We need 10,000 of these a year, two per air cylinder. The part closes the front of a bore, carries the rod's bearing and seals, and is the end stop for the outward stroke.

From the body's front face: a retaining ring's inner side at 3.4; a 26 H9 seat down to 4.9; a 30° lead-in from 25.9 to the 25 H8 bore, which ends at 5.7. A 20 mm soft bumper on the rod must land at 40, with 344 N behind it plus the blow. The air inlet's undercut starts at 41.1.

The rod is 12 f7. Bought parts to house: two sintered bushes 12 x 14 x 15, sized after pressing; a rod seal 12 x 17 x 3.6 with a wiper lip 1.2 long in front; an O-ring 22 x 1.5 that seals in the bore. Side load at the bush edges reaches about 170 N. Any play in the bore lets the tool turn, so keep it under 0.08 mm. Dusty halls, -10 to 60 °C.

The fits matter most here: the bush seat must be true to the outside. Bush seat, barrel and O-ring groove are therefore turned in one chucking from 6061-T6 bar, and the seal housing from the other end.

The cover is 36.6 mm long, from the ring to the landing face at 40. Its 25.9 mm flange is 1.2 thick with a 30° cone behind, which leaves 0.3 mm of end play against the lead-in. The barrel is 24.98 h7, for 0.02 to 0.07 mm of play. Its middle is waisted to 23 mm, so only a land at each end has to hold that fit.

The 14 H7 seat is 30.2 deep for two 15 mm bushes, which keeps the inner one 0.2 below the face and away from the bumper. A 20° lead-in guides the pressing. Ahead of the bushes the hole is 12.5 mm, clear of the rod. The seal lies in a 17 mm groove, 4 wide, with a 14 mm mouth for the wiper.

The part in OpenSCAD (millimetres):

```openscad
// Rod cover. The housing of the rod's slide bearing, and the bore's front closure.

$fn = 96;

BORE = 25;
LEAD_IN = 0.4;  // at seats and spigots
EDGE_BREAK = 0.2;
RAMP_ANGLE = 30;  // of the cone behind the flange, to match the bore's lead-in
SEAT_D = 26;
RING_EDGE = 1.8 + LEAD_IN;
ROD_D = 12;
FLANGE_D = SEAT_D - 0.1;  // the cone behind it stops on the bore's lead-in, which opens to the same size
FLANGE_L = 1.2;
ORING_GROOVE_Z = 2.6;
ORING_GROOVE_D = 22.7;
ORING_GROOVE_W = 2.1;
ROD_COVER_END_X = 40;
BARREL_D = BORE - 0.02;
WAIST_D = 23;
WAIST_FROM = 10;
WAIST_TO = 30;
WAIST_RAMP = 2;
BARREL_LEAD_IN = 0.8;
WIPER_MOUTH_D = 14;
WIPER_MOUTH_L = 1.2;
ROD_SEAL_D = 17;
ROD_SEAL_GROOVE_W = 4;
ROD_HOLE_D = ROD_D + 0.5;  // between seal and bushes
BUSH_RECESS = 0.2;  // keeps the bumper off the inner bush
BUSH_SEAT_LEAD_IN = 1;  // for pressing the bushes in
BUSH_LEAD_ANGLE = 20;
RING_T = 1.2;
BUSH_D = 14;
BUSH_L = 15;
COVER_X = RING_EDGE + RING_T;  // the air presses each cover out against its ring
ROD_COVER_L = ROD_COVER_END_X - COVER_X;
BUSH_SEAT_DEPTH = 2 * BUSH_L + BUSH_RECESS;
BUSH_LEAD_SLOPE = tan(BUSH_LEAD_ANGLE);

// The length of that cone between two diameters.
function ramp(large_d, small_d) = (large_d - small_d) / 2 / tan(RAMP_ANGLE);

// The outside, from the outer face at z = 0 to the inner end.
outside = [
    // flange and stop cone
    [FLANGE_D / 2 - EDGE_BREAK, 0],
    [FLANGE_D / 2, EDGE_BREAK],
    [FLANGE_D / 2, FLANGE_L],
    [BARREL_D / 2, FLANGE_L + ramp(FLANGE_D, BARREL_D)],
    // the O-ring's groove
    [BARREL_D / 2, ORING_GROOVE_Z],
    [ORING_GROOVE_D / 2, ORING_GROOVE_Z],
    [ORING_GROOVE_D / 2, ORING_GROOVE_Z + ORING_GROOVE_W],
    [BARREL_D / 2, ORING_GROOVE_Z + ORING_GROOVE_W],
    // the waist leaves a land at each end of the barrel
    [BARREL_D / 2, WAIST_FROM],
    [WAIST_D / 2, WAIST_FROM + WAIST_RAMP],
    [WAIST_D / 2, WAIST_TO - WAIST_RAMP],
    [BARREL_D / 2, WAIST_TO],
    [BARREL_D / 2, ROD_COVER_L - BARREL_LEAD_IN],
    [BARREL_D / 2 - BARREL_LEAD_IN, ROD_COVER_L]
];

// The inside, from the inner end back to the outer face.
inside = [
    // the bushes' seat
    [BUSH_D / 2 + BUSH_SEAT_LEAD_IN * BUSH_LEAD_SLOPE, ROD_COVER_L],
    [BUSH_D / 2, ROD_COVER_L - BUSH_SEAT_LEAD_IN],
    [BUSH_D / 2, ROD_COVER_L - BUSH_SEAT_DEPTH],
    [ROD_HOLE_D / 2, ROD_COVER_L - BUSH_SEAT_DEPTH],
    // the rod seal's groove
    [ROD_HOLE_D / 2, WIPER_MOUTH_L + ROD_SEAL_GROOVE_W],
    [ROD_SEAL_D / 2, WIPER_MOUTH_L + ROD_SEAL_GROOVE_W],
    [ROD_SEAL_D / 2, WIPER_MOUTH_L],
    // the wiper's mouth
    [WIPER_MOUTH_D / 2, WIPER_MOUTH_L],
    [WIPER_MOUTH_D / 2, LEAD_IN],
    [WIPER_MOUTH_D / 2 + LEAD_IN, 0]
];

rotate_extrude()
    polygon(concat(outside, inside));
```
